- Carries one driven wheel of a floor vehicle, overhung from a bearing block.
- Datum: distances along the axle from the block's middle.
- Two 6005 bearings (25 x 47 x 12) sit at 24 to 36 and 80 to 92 mm. The block's outer face is at 92.
- Outside it follow a loose spacer ring (92 to 102), a sprocket hub (102 to 127) and the wheel hub (127 to 162). Both hubs have 25 mm bores with 8 mm keyways.
- An end cap must clamp this row together.
- Sprocket teeth at 114 mm, pitch diameter 61 mm; wheel diameter 150 mm.
- Loads: 390 N on the tyre and 40 N m peak torque, in both directions.
- The block's bore is closed 21 mm from the middle.
- 800 a year; the wheel must come off without disturbing the bearings.

Bending reverses at every turn, so I look at the outer bearing first. At 40 N m the chain pulls with 1,310 N, 28 mm out, and the tread with 533 N, 58 mm out. If both pull the same way, with 390 N of weight across them, the moment is 71 N m. On 25 mm that is 46 MPa. I use 42CrMo4, which leaves a wide reserve for the keyway's notch.

The shaft is turned from bar. A 30 mm shoulder between the bearings locates both inner rings. The seats are ground to 25.01 mm for a light press. Beyond the block the diameter falls to 24.96 mm, so hubs slide on and off by hand.

One keyway, from 103 to 159 mm, serves sprocket and wheel with a single key.

The shaft ends at 161 mm, 1 mm inside the wheel hub. The cap, drawn by an M8 screw in the shaft's end, therefore clamps the hubs and not the shaft. Blackening protects it without changing the fits.

The model, in build123d:

```python
"""Wheel shaft. Along z, with z = 0 at the bearing block's middle; the keyway (DIN 6885) faces +x."""

from math import acos, radians, sin, tan
from build123d import *

WHEEL_X = 127
WHEEL_W = 35
SHAFT_D = 25
KEY_W = 8
KEY_X = (103, 159)
BLOCK_X = 92
BEARING_W = 12
BORE_END = 24
PITCH = {3: 0.5, 4: 0.7, 5: 0.8, 6: 1, 8: 1.25}
CUT = Mode.SUBTRACT
X, Y, Z = Vector(1, 0, 0), Vector(0, 1, 0), Vector(0, 0, 1)
WAY = {"x": X, "y": Y, "z": Z}


def point(axis, at, spot):
    u, v = spot[:2]
    return Vector({"x": (at, u, v), "y": (u, at, v), "z": (u, v, at)}[axis])


def rectangle(u0, u1, v0, v1, r=0):
    return [(u0, v0, r), (u1, v0, r), (u1, v1, r), (u0, v1, r)]


def sketch(axis, at, outline):
    """A closed outline. A third number rounds that corner, a negative one chamfers it; "arc" marks a point on an arc."""
    spots, nodes = [point(axis, at, p) for p in outline], []
    for k, corner in enumerate(outline):
        here, r = spots[k], corner[2] if len(corner) > 2 else 0
        if r == "arc" or not r:
            nodes.append((here, r == "arc"))
            continue
        back, on = (spots[k - 1] - here).normalized(), (spots[(k + 1) % len(spots)] - here).normalized()
        half = acos(back.dot(on)) / 2
        reach = r / tan(half) if r > 0 else -r
        bulge = [(here + (back + on).normalized() * (r / sin(half) - r), True)] if r > 0 else []
        nodes += [(here + back * reach, False), *bulge, (here + on * reach, False)]
    edges = []
    for k, (here, on_arc) in enumerate(nodes):
        after, arc_next = nodes[(k + 1) % len(nodes)]
        if on_arc:
            edges.append(Edge.make_three_point_arc(nodes[k - 1][0], here, after))
        elif not arc_next and (after - here).length > 1e-6:
            edges.append(Edge.make_line(here, after))
    return Face(Wire(edges))


def prism(axis, a, b, *outlines, mode=Mode.ADD):
    extrude([sketch(axis, a, o) for o in outlines], amount=abs(b - a), dir=WAY[axis] * (1 if b > a else -1), mode=mode)


def rod(axis, a, b, d, spots=((0, 0),), mode=Mode.ADD):
    with Locations(*[Plane(point(axis, (a + b) / 2, s), z_dir=WAY[axis]) for s in spots]):
        Cylinder(d / 2, abs(b - a), mode=mode)


def holes(axis, a, b, d, spots=((0, 0),)):
    rod(axis, a, b, d, spots, CUT)


def cone(axis, a, b, da, db, spots=((0, 0),), mode=CUT):
    with Locations(*[Plane(point(axis, (a + b) / 2, s), z_dir=WAY[axis] * (1 if b > a else -1)) for s in spots]):
        Cone(da / 2, db / 2, abs(b - a), mode=mode)


def blind_threads(axis, face, end, d, spots=((0, 0),)):
    """Tapped to end, drilled two pitches further."""
    way, core = 1 if end > face else -1, round(d - PITCH[d] + 0.01, 1)
    bottom = end + way * 2 * PITCH[d]
    holes(axis, face, end, d, spots)
    holes(axis, end, bottom, core, spots)
    cone(axis, bottom, bottom + way * core / 2 / tan(radians(59)), core, 0, spots)


def turned(profile, mode=Mode.ADD):
    """A profile of (radius, z), revolved about z."""
    revolve(sketch("y", 0, profile), Axis.Z, mode=mode)


r, end, half = SHAFT_D / 2, WHEEL_X + WHEEL_W - 1, KEY_W / 2 - 0.015
with BuildPart() as shaft:
    turned([(0, BORE_END - 0.5), (r + 0.005, BORE_END - 0.5, -0.5), (r + 0.005, BORE_END + BEARING_W), (15, BORE_END + BEARING_W), (15, BLOCK_X - BEARING_W),
            (r + 0.005, BLOCK_X - BEARING_W), (r + 0.005, BLOCK_X), (r - 0.02, BLOCK_X + 1), (r - 0.02, end, -0.5), (0, end)])
    prism("x", r - 4, r, rectangle(-half, half, *KEY_X, half), mode=CUT)
    blind_threads("z", end, end - 20, 8)

result = shaft.part
```
